Two sheet skirts, A and B, wrap the base of a vehicle and meet in an upright seam at a rounded corner. I need the piece that backs this seam from inside and keeps both edges flush.

The inner faces follow a radius of 78.5 through 90°, with flats on both sides. Counted from B's flat, the seam lies 60° round the arc at one corner and 30° at the other. B has a 3.4 hole for an M3 screw, 24 past the end of the arc.

A light strip 20 high crosses the corner, so there is one piece above it and one below, each in a band 22 high. Both skirts come off for service, and your piece stays on A. Someone may lean on the seam with 300 N, shared by the two pieces. That makes 400 a year.

Flush edges need a backing that follows the corner, so the strap is a band of 3 mm S235, laser cut flat and rolled to the skirts' inner radius of 78.5. At 18 high it fits the 22 mm band beside the light.

It covers the whole arc and runs 36 mm along both flats. Wherever the seam falls, at 30° or 60°, each skirt then has at least 30° of arc (41 mm) and a flat behind it. One shape therefore serves both corners, turned over.

Skirt A's side is spot welded, so the strap stays on A when A is drawn off. Skirt B is held by one M3 screw from outside, in a thread through the strap: 3 mm gives six turns. The hole lies 12 mm from the strap's end, on the flat, where it can be drilled square.

The model, in FreeCAD:

```python
"""Seam strap. One over and one under a corner light back the seam. They are spot welded to skirt A, and skirt B is screwed to them.

The origin is the arc's centre, at half the strap's height; B's flat starts at y = 0 and runs toward -y."""

import FreeCAD as App
import Part
from FreeCAD import Vector
from math import radians, sin, cos

CORNER = 80
SKIN_T = 1.5
SEAM_STRAP_H = 18
SEAM_STRAP_RUN = 36
SEAM_SCREW_AT = 24
LIGHT_SHEET = 3

NX = Vector(-1, 0, 0)


def seam_strap_holes():
    """The M3 tapped hole through B's flat."""
    return [Part.makeCylinder(3 / 2, LIGHT_SHEET, Vector(CORNER - SKIN_T, -SEAM_SCREW_AT, 0), NX)]


drilled = True

r = CORNER - SKIN_T
inner = r - LIGHT_SHEET
z = -SEAM_STRAP_H / 2
c, s = cos(radians(45)), sin(radians(45))

section = Part.Wire([
    Part.LineSegment(Vector(r, -SEAM_STRAP_RUN, z), Vector(r, 0, z)).toShape(),
    Part.Arc(Vector(r, 0, z), Vector(r * c, r * s, z), Vector(0, r, z)).toShape(),
    Part.LineSegment(Vector(0, r, z), Vector(-SEAM_STRAP_RUN, r, z)).toShape(),
    Part.LineSegment(Vector(-SEAM_STRAP_RUN, r, z), Vector(-SEAM_STRAP_RUN, inner, z)).toShape(),
    Part.LineSegment(Vector(-SEAM_STRAP_RUN, inner, z), Vector(0, inner, z)).toShape(),
    Part.Arc(Vector(0, inner, z), Vector(inner * c, inner * s, z), Vector(inner, 0, z)).toShape(),
    Part.LineSegment(Vector(inner, 0, z), Vector(inner, -SEAM_STRAP_RUN, z)).toShape(),
    Part.LineSegment(Vector(inner, -SEAM_STRAP_RUN, z), Vector(r, -SEAM_STRAP_RUN, z)).toShape(),
])
strap = Part.Face(section).extrude(Vector(0, 0, SEAM_STRAP_H))
if drilled:
    for hole in seam_strap_holes():
        strap = strap.cut(hole)

result = strap
Part.show(result)
```
